- Guides a spring-loaded index pin that locks a hand-tilted frame, and limits the pin's stroke to 11 mm.
- Datum: the inner face of the plate it is fixed in, with inward positive.
- That plate is 10 mm thick and tapped M24 x 1.5. The plate to be locked starts 6 mm beyond its outer face.
- Pin, locked: 15.94 mm diameter from -25 to 16, then 10.5 mm up to 39, then an 8 mm stem. A retaining clip on the stem bears at 55.
- Spring: 15 mm outside, 34 mm long when fitted, standing on the pin's shoulder at 16; up to 40 N.
- A pull knob with a 22.5 mm bore slides over the housing from 14 inward.
- Side load on the pin: 330 N.
- Wet stone shop; 60 a year.

The pin needs a long, straight guide close to the load. The housing is turned from hexagon bar in free-cutting steel, with thread and 16 mm bore cut in one chucking so that they are concentric.

Its nose is 13 mm long and so stands 3 mm out of the plate. That supports the pin to within 3 mm of the plate it locks. A 3 mm relief behind the thread lets the 27 mm hexagon collar seat flat.

The bore ends at 50, where the pin's 10.5 mm step strikes the floor after 11 mm. The same floor backs the spring. An 8.2 mm hole lets the stem out, and the end face at 55 stops the clip. The body is 22 mm in diameter, which leaves a 3 mm wall and lets the knob slide over it. Zinc flake under a black top coat protects it from water.

The model, in build123d:

```python
"""Plunger housing."""

from build123d import *

X = Vector(1, 0, 0)
Z = Vector(0, 0, 1)
M24F = (24, 1.5, 22.5)
PIN_D = 16
HOUSING_RELIEF = (21.8, 3)  # diameter and width of the thread relief
HOUSING_D, HOUSING_NOSE, HOUSING_L, HOUSING_FLOOR, COLLAR = 22, -13, 55, 50, (27, 10)
PIN_STEM_D = 8
UP = (Align.CENTER, Align.CENTER, Align.MIN)
CUT = Mode.SUBTRACT


def profile(points):
    """A half section (r, z) to revolve about z."""
    with BuildSketch(Plane.XZ) as sketch:
        Polygon(*points, align=None)
    return sketch.sketch


def rod(at, along, d, length, mode=Mode.ADD):
    with Locations(Plane(at, z_dir=along)):
        Cylinder(d / 2, length, align=UP, mode=mode)


def hexagon(at, along, flats, length, mode=Mode.ADD):
    with BuildSketch(Plane(at, z_dir=along) if abs(along.Z) < 0.99 else Plane(at, X, along)) as sketch:
        RegularPolygon(flats / 2, 6, major_radius=False)
    extrude(sketch.sketch, length, dir=along, mode=mode)


t, r, (neck, wide) = M24F[0] / 2, HOUSING_D / 2, HOUSING_RELIEF
with BuildPart() as part:
    hexagon((0, 0, 0), Z, *COLLAR)
    revolve(profile([(0, HOUSING_NOSE), (t - 1, HOUSING_NOSE), (t, HOUSING_NOSE + 1), (t, -wide), (neck / 2, -wide), (neck / 2, 0), (r, 0),
                     (r, HOUSING_L - 0.5), (r - 0.5, HOUSING_L), (0, HOUSING_L)]), Axis.Z)
    rod((0, 0, HOUSING_NOSE), Z, PIN_D, HOUSING_FLOOR - HOUSING_NOSE, CUT)
    rod((0, 0, HOUSING_FLOOR), Z, PIN_STEM_D + 0.2, HOUSING_L - HOUSING_FLOOR, CUT)

result = part.part
```
